- Turning body of a robot arm and housing of three oil-filled gear trains.
- Datum: upright axis, x forward, underside z = 0. Shoulder axis: x 200, z 412.
- Each shoulder side: bearing cup 280 × 39 from y ±166 outward; seal 254 × 15 inboard; gear cover joint at y ±265.
- Three eccentric intermediate shaft sleeves, 54 × 15, throw 0.2. Shafts 175.5 from the upright axis (at 160°) and from the shoulder axis (45° down and back); seats 0.2 beside them, across the line of centres.
- Top seal 110 × 12 on the upright axis.
- Bottom cover on the underside: 17 M12 screws, two 8 mm dowels at (211.8, 9.2) and (-316, 100).
- Base motor carrier: spigot 70 × 40 at (-219.9, 177.8), face z 127, to shift ±0.25.
- Balancer brackets: faces y 109 and -69, pivot x -472, z 244, push 17 kN.
- Arm buffers, 64 × 36, at (34, 121, 418) and (178, 121, 247).
- Stop pin, 30 mm, at (-385, 0), takes blows.
- Peak 5 kN m on each axis. 600 a year.

Three gear rooms, two shoulder bearings and a balancer mount must keep their places under 5 kN m. One casting does that with no joints between them. It is sand cast in a core package, because the gear rooms are hollow from three sides.

Ductile iron is chosen for the stop pin's seat: under a hard blow the pin should bend before the seat breaks. Deck and gear case backs are 14 mm thick, with heavier cheeks joining the shoulder to the deck.

Both 280 mm seats are bored in line, so that the two shoulder shafts share one axis. The motor carrier's register is bored to 70.5 mm, which gives the ±0.25 mm of shift. One dowel of the bottom joint stands in an 8 × 10 mm slot, so scatter between the castings can't jam it. The buffers stand on lugs on the back of the left gear case. Filler and drains are M16 × 1.5.

The model, in FreeCAD:

```python
"""Frame. The underside, z = 0 in the brief, lies at z = 268 here; x and y are the same. Axis 2 is the shoulder axis."""

import math
import FreeCAD as App
import Part
from FreeCAD import Vector


def centres(a, b):
    return a[0] * (a[1] + b[1]) / 2


def polar(r, angle, about=(0, 0)):
    return (about[0] + r * math.cos(math.radians(angle)), about[1] + r * math.sin(math.radians(angle)))


def ring(pitch_circle, count, start=0):
    return [polar(pitch_circle / 2, start + 360 * k / count) for k in range(count)]


def corners(length, width, about=(0, 0)):
    return [(about[0] + a * length / 2, about[1] + b * width / 2) for a, b in ((1, 1), (-1, 1), (-1, -1), (1, -1))]


def both_sides(points):
    """The points, then their mirror images across the first axis, on the way back."""
    return [*points, *[(p[0], -p[1], *p[2:]) for p in reversed(points) if p[1]]]


def seat(bearing):
    """The N7 bore that a cup, or the ring of a roller or needle bearing, is pressed into."""
    return round(bearing[1] - (0.02 if bearing[1] <= 50 else 0.03 if bearing[1] <= 180 else 0.04), 2)


SHOULDER_X, SHOULDER_Z = 200, 680
DRAFT, STOCK, LEAD_IN, FIXTURE_SINK = 1.5, 3, 0.8, (17, 5)
PITCH = {4: 0.7, 5: 0.8, 6: 1, 8: 1.25, 10: 1.5, 12: 1.75, 16: 2, 20: 2.5}
B32005 = (25, 47, 15, 11.5)
B32940 = (200, 280, 51, 39)
SHIFT_PLAY = 0.5  # the base motor's carrier is shifted within it to set the pinion's backlash
MAIN_SEAL = (196.5, 254, 15)
HUB_SEAL = (85, 110, 12)
ECCENTRIC_D = 54
THROW = 0.2
DOWEL_SLOT = (8, 10, 12)  # width, length, depth: of each pair of dowels, one stands in a slot that points at the other
FRAME_EARTH = (15, -135)
MOTOR_PINION, MID_WHEEL, MID_PINION, OUT_WHEEL = (1.25, 12), (1.25, 196), (3, 11), (3, 106)  # module, teeth
MID_S = centres(MID_PINION, OUT_WHEEL)
MOTOR_S = MID_S + centres(MOTOR_PINION, MID_WHEEL)
OUT_FACE = 140
CASE_HUB = 146
SEAL_LEVEL = 149
CUP_LEVEL = 166
CASE_BACK = 200
WELL = 205
CASE_FLOOR = 214
JOINT = 265
CEILING = 290
TRAIN_LIFT = 59
TRAIN_ANGLE = 45  # the shoulder motors lie behind and below axis 2
MID_1_ANGLE, MOTOR_1_ANGLE = 160, 115
MID_1 = polar(MID_S, MID_1_ANGLE)
MOTOR_1 = polar(MOTOR_S - MID_S, MOTOR_1_ANGLE, MID_1)
FRAME_Z = 268
DECK_RIM_Z = 354
DECK_Z = 363
PEDESTAL_Z = 395
SPACER_NOSE = (70, 40)  # holds the pinion's bearing, which so shifts with the motor
DECK = [(0, 0, 228), (-125, 242, 26), (-282, 242, 26), (-310, 190, 26), (-310, -55, 26)]
DECK_ROOM = [(0, 0, 194), (*MOTOR_1, 50), (*MID_1, 132)]
DECK_SCREWS = [polar(212, a) for a in range(-110, 91, 25)] + [(-125, 246), (-205, 250), (-284, 246), (-316, 170), (-318, 60), (-312, -55), (-235, -105), (-155, -153)]
DECK_DOWELS = [polar(212, 2.5), (-316, 100)]
CASE = both_sides([(327, 120, 20), (0, 0, 195)]) + [(376, -72, 16), (376, 72, 16)]  # along and across the line from axis 2 to the motor
CASE_ROOM = [(0, 0, 166), (MID_S, 0, 131), (MOTOR_S, 0, 64), (MID_S, 0, 131)]
CASE_WELL = [(0, 0, 164), (MID_S, 0, 32)]
CASE_SCREWS = both_sides([(327, 120), (240, 136), (155, 153), *[polar(180, a) for a in (68, 96, 124, 152)], (-180, 0)])
CASE_HUB_R, CASE_RIB_ANGLE = 162, 74
CASE_RIB = [(140, CASE_HUB + 6, 0), (163, CASE_HUB + 6, 4), (192, CASE_BACK + 10, 0), (140, CASE_BACK + 10, 0)]
CASE_DOWELS = both_sides([(284, 122)])
ZERO_MARK, ZERO_MARK_AT, ZERO_MARK_Z, ZERO_MARK_SCREWS = (64, 34, 2), (SHOULDER_X, 160), 860, [(22, 8), (-22, 8)]
CHEEK_HOLES, TAIL_HOLE, DECK_HOLES = [(108, 363), (25, 800)], (-345, 412), [polar(211, 27.5), polar(211, -22.5), (-316, 135), (-195, -130)]  # for the fixture
DECK_CLAMP_SCREWS = [(-95, 135), (-90, -135), (88, -42)]
GUIDE_SCREWS = ring(136, 4, 30)
CHEEK = [(-70, 340, 0), (150, 340, 0), (175, 450, 80), (300, 580, 0), (90, 640, 0)]
FRONT_WALL = [(112, 340, 0), (150, 340, 0), (172, 440, 8), (146, 446, 8)]
EYE, EYE_AT, EYE_D = [(205, 875, 0), (12, 875, 30), (12, 750, 0), (205, 750, 0)], (46, 840), 34
TAIL_WALL = [(-255, 340, 0), (-335, 444, 15), (-400, 444, 10), (-492, 412, 10), (-470, 362, 10), (-435, 346, 10), (-375, 360, 10), (-335, 360, 10), (-325, 300, 0), (-305, 300, 0), (-305, 340, 0)]
TAIL_FLOOR = [(-290, 345, 0), (-320, 388, 5), (-440, 388, 5), (-440, 362, 5), (-335, 362, 5), (-325, 345, 0)]
STOP_PIN_AT, STOP_PIN_Z, STOP_PIN_SEAT = (-385, 0), 364, 40
DECK_FILLER = (-170, -85)
CASE_DRAIN = (-5, 251, 350)
LEAN_RANGE, OVERRUN = (-70, 95), 1  # axis 2 meets its buffers so far beyond its range
BUFFER, BUFFER_Y, BUFFER_SCREWS = (64, 36, 16), 121, ring(40, 2)
BUFFER_FLANKS = [(157.8, 88.7, 129), (-38.4, 117.5, -100)]  # of the arm's pad: the way it faces, its distance from axis 2, the buffer's place along it
BUFFER_LUG = [(-34, 0, 2), (34, 0, 2), (26, -60, 8), (-26, -60, 8)]  # stands on the back wall of the left gear case
MAIN_MOTOR = dict(square=132)
TRUNNION = (-472, 512)
BALANCER_Y = 20
BRACKET_GAP = 89
BRACKET_SCREWS = [(80, -80), (80, -107), (80, -134), (40, -150), (17, -134), (-3, -112), (40, -96)]
X, Y, Z = Vector(1, 0, 0), Vector(0, 1, 0), Vector(0, 0, 1)
FACING = {"+z": 0, "-z": 180, "+y": -90, "-y": 90}  # turn about x that brings Z to look that way


def place(origin, z_dir, x_dir):
    return App.Placement(origin, App.Rotation(x_dir, z_dir.cross(x_dir), z_dir, "ZXY"))


def pos(x, y, z):
    return App.Placement(Vector(x, y, z), App.Rotation())


def moved(shape, at):
    return shape.transformed(at.toMatrix())


def spots(way, level, points=((0, 0),), within=App.Placement()):
    """Places on the face that looks toward `way` ("+z", "-y", ...), each with its Z out of the work."""
    turn = App.Rotation(X, FACING[way])
    return [within * App.Placement(Vector(p[0], level, p[1]) if way[1] == "y" else Vector(p[0], p[1], level), turn) for p in points]


def on_sides(half, points):
    return spots("+y", half, points) + spots("-y", -half, points)


def shifted(points, by):
    return [(p[0] + by[0], p[1] + by[1], *p[2:]) for p in points]


def belt(circles, grow=0):
    """The outline drawn anticlockwise round circles (x, y, r)."""
    circles = [(Vector(x, y, 0), r + grow) for x, y, r in circles]
    normals = []
    for (a, ra), (b, rb) in zip(circles, circles[1:] + circles[:1]):
        d = b - a
        normals.append(math.atan2(d.y, d.x) - math.acos((ra - rb) / d.Length))

    def rim(circle, angle):
        return circle[0] + Vector(math.cos(angle), math.sin(angle), 0) * circle[1]

    edges = []
    for k, circle in enumerate(circles):
        come, go = normals[k - 1], normals[k]
        swing = (go - come) % math.tau
        edges.append(Part.Arc(rim(circle, come), rim(circle, come + swing / 2), rim(circle, go)).toShape())
        edges.append(Part.LineSegment(rim(circle, go), rim(circles[(k + 1) % len(circles)], go)).toShape())
    return Part.Wire(edges)


def rounded(points, grow=0):
    """The polygon through (x, y, r), each corner rounded by its r."""
    if sum(a[0] * b[1] - a[1] * b[0] for a, b in zip(points, points[1:] + points[:1])) < 0:
        points = points[::-1]
    bends = []
    for k, (x, y, r) in enumerate(points):
        before, after = points[k - 1], points[(k + 1) % len(points)]
        u = Vector(x - before[0], y - before[1], 0).normalize()
        v = Vector(after[0] - x, after[1] - y, 0).normalize()
        out_u, out_v = Vector(u.y, -u.x, 0), Vector(v.y, -v.x, 0)
        p = Vector(x, y, 0) + (out_u + out_v) * (grow / (1 + out_u.dot(out_v)))
        if r:
            r += grow if u.cross(v).z > 0 else -grow
            half = u.getAngle(v) / 2
            inward = (v - u).normalize()
            reach = r * math.tan(half)
            bends.append((p - u * reach, p + inward * (r / math.cos(half) - r), p + v * reach))
        else:
            bends.append((p,))
    edges = []
    for bend, following in zip(bends, bends[1:] + bends[:1]):
        if len(bend) == 3:
            edges.append(Part.Arc(*bend).toShape())
        edges.append(Part.LineSegment(bend[-1], following[0]).toShape())
    return Part.Wire(edges)


def oblong(length, width, r, about=(0, 0)):
    return [(*p, r) for p in corners(length, width, about)]


def circle(d):
    return Part.Wire([Part.makeCircle(d / 2)])


def stood(solid, axis, start):
    """Outlines across y are (x, z), across z (x, y)."""
    if axis == "y":
        return moved(solid, App.Placement(Vector(0, start, 0), App.Rotation(X, 90)))
    return moved(solid, pos(0, 0, start))


def slab(outline, points, axis, start, end, draft=DRAFT, edge=0):
    """An outline extruded along an axis, narrowing by the draft toward the end, whose edge is rounded."""
    height = start - end if axis == "y" else end - start
    base = outline(points)
    if draft:
        top = outline(points, -abs(height) * math.tan(math.radians(draft)))
        top.translate(Z * height)
        solid = Part.makeLoft([base, top], True, True)
    else:
        solid = Part.Face(base).extrude(Z * height)
    if edge:
        solid = solid.makeFillet(edge, [e for e in solid.Edges if all(abs(v.Z - height) < 1e-4 for v in e.Vertexes)])
    return stood(solid, axis, start)


def boss(d, axis, start, end, draft=DRAFT, about=(0, 0)):
    """A round slab."""
    height = start - end if axis == "y" else end - start
    tip = d / 2 - abs(height) * math.tan(math.radians(draft))
    low, high = (d / 2, tip) if height > 0 else (tip, d / 2)
    return stood(Part.makeCone(low, high, abs(height), Vector(about[0], about[1], min(height, 0))), axis, start)


def turned(profile):
    """A turned section as (diameter, height) points."""
    points = [Vector(d / 2, 0, z) for d, z in profile]
    return Part.Face(Part.makePolygon(points + points[:1])).revolve(Vector(0, 0, 0), Z, 360)


def holes(at, d, depth, kind="plain", sink=None):
    """Drilled holes; kind: "plain" or "tapped" (blind); sink: a counterbore (d, depth, height cleared above) with a conical floor."""
    if sink:
        wide, deep, above = sink
        cone = (wide - d) / 2 * math.tan(math.radians(31))
        profile = [(0, above), (wide, above), (wide, -deep), (d, -deep - cone), (d, -depth)]
    else:
        profile = [(0, 0), (d, 0), (d, -depth)]
    end = depth
    if kind == "tapped":
        core, end = d - PITCH[d], depth + 3 * PITCH[d]
        profile += [(core, -depth), (core, -end)]
    tool = turned(profile + [(0, -end)])
    return [moved(tool, p) for p in at]


def bore(at, d, depth, lead_in=LEAD_IN):
    """A round seat with a lead-in."""
    mouth = [(d + 2 * lead_in, 0), (d, -lead_in)] if lead_in else [(d, 0)]
    tool = turned([(0, 0), *mouth, (d, -depth), (0, -depth)])
    return [moved(tool, p) for p in at]


def milled(at, outline, height=STOCK):
    """A flat: what stands within the outline, up to the height above it, is milled away."""
    tool = Part.Face(outline).extrude(Z * height)
    return [moved(tool, p) for p in at]


def tapped(at, size, depth):
    return holes(at, size, depth, "tapped")


def fixture_holes(at, depth, sunk=False):
    """M8 screws hold a casting on the machine's table through these."""
    return holes(at, 8.5, depth, sink=(*FIXTURE_SINK, STOCK) if sunk else None)


def beside(centre):
    """The middle of an eccentric's seat: the throw lies across the line of centres."""
    return polar(THROW, math.degrees(math.atan2(centre[1], centre[0])) - 90, centre)


def dowel_seats(hole, slot):
    """The hole places the piece; the slot only keeps it from turning."""
    width, length, depth = DOWEL_SLOT
    floor = place(slot.multVec(Vector(0, 0, -depth)), slot.Rotation.multVec(Z), (hole.Base - slot.Base).normalize())
    outline = belt([(s * (length - width) / 2, 0, width / 2) for s in (1, -1)])
    return dict(dowel_hole=holes([hole], width, depth), dowel_slot=milled([floor], outline, depth))


def joined(solids):
    body = solids[0]
    for solid in solids[1:]:
        body = body.fuse(solid)
    return body.removeSplitter()


def machine(body, cuts):
    for tools in cuts:
        body = body.cut(tools)
    return body.removeSplitter()


SHOULDER = Vector(SHOULDER_X, 0, SHOULDER_Z)
CASES = [place(SHOULDER, Y * s, App.Rotation(Y, -TRAIN_ANGLE).multVec(X * -1)) for s in (1, -1)]  # left and right, Z outward, X toward the motor
DECK_CEILING = CEILING + TRAIN_LIFT
TAIL_Y = (BALANCER_Y + BRACKET_GAP, BALANCER_Y - BRACKET_GAP)
MOTOR_SQUARE = corners(MAIN_MOTOR["square"], MAIN_MOTOR["square"])
BUFFER_LUGS = [App.Placement(SHOULDER, App.Rotation(Y, limit + math.copysign(OVERRUN, limit) - facing - 90)) * pos(-along, 0, -distance - BUFFER[2])
               for limit, (facing, distance, along) in zip(LEAN_RANGE, BUFFER_FLANKS)]
BUFFER_FACES = [p * pos(0, BUFFER_Y, 0) for p in BUFFER_LUGS]


def frame_casting():
    rib = slab(rounded, CASE_RIB, "y", -8, 8, 0)
    side = joined([
        moved(slab(belt, CASE, "z", JOINT + STOCK, CASE_BACK, edge=14), CASES[0]),
        moved(slab(belt, [(0, 0, CASE_HUB_R), (MID_S, 0, 44)], "z", CASE_BACK + 1, CASE_HUB, 4, 8), CASES[0]),
        moved(boss(2 * CASE_HUB_R + 36, "z", CASE_BACK + 1, CASE_BACK - 14, 25), CASES[0]),
        *[moved(rib, CASES[0] * App.Placement(Vector(0, 0, 0), App.Rotation(Z, s * CASE_RIB_ANGLE))) for s in (1, -1)],
        slab(rounded, CHEEK, "y", CASE_BACK + 6, CASE_BACK - 26, edge=6),
        slab(rounded, EYE, "y", JOINT - 3, JOINT - 29, edge=4),
        slab(rounded, oblong(ZERO_MARK[0] + 6, 50, 5, (SHOULDER_X, 181)), "z", ZERO_MARK_Z - 28, ZERO_MARK_Z, 3),
    ])
    side = machine(side, [
        boss(EYE_D, "y", JOINT, CASE_BACK, about=EYE_AT),
        moved(slab(belt, CASE_ROOM, "z", JOINT + STOCK, CASE_FLOOR, edge=2), CASES[0]),
        moved(slab(belt, CASE_WELL, "z", CASE_FLOOR + 2, WELL), CASES[0]),
        moved(turned([(0, OUT_FACE), (246, OUT_FACE), (248, CUP_LEVEL + STOCK), (272, CUP_LEVEL + STOCK), (274, JOINT), (0, JOINT)]), CASES[0]),
    ])
    lug = slab(rounded, BUFFER_LUG, "y", BUFFER_Y - BUFFER[1] / 2, CASE_BACK + 4, 0)
    frame = joined([
        slab(belt, DECK, "z", FRAME_Z - STOCK, DECK_RIM_Z, edge=12),
        slab(belt, [(x, y, r - 20) for x, y, r in DECK], "z", DECK_RIM_Z, DECK_Z, 25),
        side,
        side.mirror(Vector(0, 0, 0), Y),
        *[moved(lug, p) for p in BUFFER_LUGS],
        slab(rounded, FRONT_WALL, "y", -178, 178, 0),
        slab(rounded, oblong(165, 165, 18, MOTOR_1), "z", DECK_Z - 24, PEDESTAL_Z + STOCK),
        *[boss(d, "z", DECK_Z - 1, DECK_Z + 12, 20, p) for d, p in ((166, (0, 0)), (78, MID_1))],
        *[slab(rounded, TAIL_WALL, "y", y - 26 * sign, y + STOCK * sign) for y, sign in zip(TAIL_Y, (1, -1))],
        slab(rounded, TAIL_FLOOR, "y", TAIL_Y[1] + 5, TAIL_Y[0] - 5, 0),
        boss(76, "z", STOP_PIN_Z + 20, STOP_PIN_Z + STOP_PIN_SEAT, 15, STOP_PIN_AT),
    ])
    return machine(frame, [
        slab(belt, DECK_ROOM, "z", FRAME_Z - STOCK, DECK_CEILING, edge=2),
        boss(96, "z", DECK_Z + 20, FRAME_Z),
    ])


def on_cases(level, points=((0, 0),)):
    return [p for case in CASES for p in spots("+z", level, points, case)]


FRAME_FILLER, CASE_DRAINS = spots("+z", DECK_Z - 1.5, [DECK_FILLER])[0], spots("-z", CASE_DRAIN[2], both_sides([CASE_DRAIN[:2]]))
FRAME_CUTS = dict(
    deck_fixture=fixture_holes(spots("-z", FRAME_Z, DECK_HOLES), DECK_Z - FRAME_Z, True),
    cheek_fixture=fixture_holes(on_sides(CASE_BACK + 6, CHEEK_HOLES[:1]) + on_sides(JOINT - 3, CHEEK_HOLES[1:])
                                + spots("+y", TAIL_Y[0] + STOCK, [TAIL_HOLE]) + spots("-y", TAIL_Y[1] - STOCK, [TAIL_HOLE]), 32),
    zero_mark_screws=tapped(spots("+z", ZERO_MARK_Z, both_sides(shifted(ZERO_MARK_SCREWS, ZERO_MARK_AT))), 4, 9),
    underside=milled(spots("-z", FRAME_Z), belt([(x, -y, r) for x, y, r in DECK[::-1]], 1)),
    deck_intermediate_seat=bore(spots("-z", DECK_CEILING, [beside(MID_1)]), ECCENTRIC_D, B32005[2]),
    **dowel_seats(*spots("-z", FRAME_Z, DECK_DOWELS[::-1])),
    bottom_cover_screws=tapped(spots("-z", FRAME_Z, DECK_SCREWS), 12, 25),
    pedestal=milled(spots("+z", PEDESTAL_Z, [MOTOR_1]), rounded(oblong(130, 166, 16, (-18, 0))), 7),
    pedestal_edge=milled(spots("+z", PEDESTAL_Z, [MOTOR_1]), rounded(oblong(63, 166, 1, (50, 0)))),
    stop_pin_seat=milled(spots("-z", STOP_PIN_Z, [STOP_PIN_AT]), circle(38)),
    spacer_register=bore(spots("+z", PEDESTAL_Z, [MOTOR_1]), SPACER_NOSE[0] + SHIFT_PLAY, SPACER_NOSE[1] + 1),
    pinion_passage=bore(spots("-z", DECK_CEILING, [MOTOR_1]), 42, PEDESTAL_Z - SPACER_NOSE[1] - DECK_CEILING, lead_in=0),
    motor_screws=tapped(spots("+z", PEDESTAL_Z, shifted(MOTOR_SQUARE, MOTOR_1)), 10, 21),
    hub_seal_seat=bore(spots("+z", DECK_Z + 12), HUB_SEAL[1], 14),
    cover_faces=milled(on_cases(JOINT), belt(CASE, 1)),
    output_bearing_seats=bore(on_cases(WELL), seat(B32940), WELL - CUP_LEVEL),
    output_seal_seats=bore(on_cases(CUP_LEVEL), MAIN_SEAL[1], CUP_LEVEL - SEAL_LEVEL),
    intermediate_seats=bore(on_cases(WELL, [beside((MID_S, 0))]), ECCENTRIC_D, B32005[2]),
    cover_screws=tapped(on_cases(JOINT, CASE_SCREWS), 10, 21),
    cover_dowels=holes(on_cases(JOINT, CASE_DOWELS), 8, 12),
    bracket_faces=milled(spots("+y", TAIL_Y[0], [(-440, 400)]) + spots("-y", TAIL_Y[1], [(-440, 400)]), rounded(oblong(140, 140, 11))),
    bracket_screws=tapped(spots("+y", TAIL_Y[0], shifted(BRACKET_SCREWS, TRUNNION)) + spots("-y", TAIL_Y[1], shifted(BRACKET_SCREWS, TRUNNION)), 8, 17),
    stop_pin=holes(spots("-z", STOP_PIN_Z, [STOP_PIN_AT]), 30, STOP_PIN_SEAT + 1),
    plug_seats=milled([FRAME_FILLER, *CASE_DRAINS], circle(24), 5),
    filler=holes([FRAME_FILLER], 16, DECK_Z - DECK_CEILING),
    drains=tapped(CASE_DRAINS, 16, 15),
    drain_ways=holes(CASE_DRAINS, 8, 58),
    buffer_screws=tapped([p for face in BUFFER_FACES for p in spots("+z", 0, BUFFER_SCREWS, face)], 6, 14),
    guide_screws=tapped(spots("+z", DECK_Z + 12, GUIDE_SCREWS), 6, 13),
    earth_stud=tapped(spots("+z", DECK_Z, [FRAME_EARTH]), 6, 8),
    clamp_screws=tapped(spots("+z", DECK_Z, DECK_CLAMP_SCREWS), 6, 8))

result = machine(frame_casting(), FRAME_CUTS.values())
Part.show(result)
```
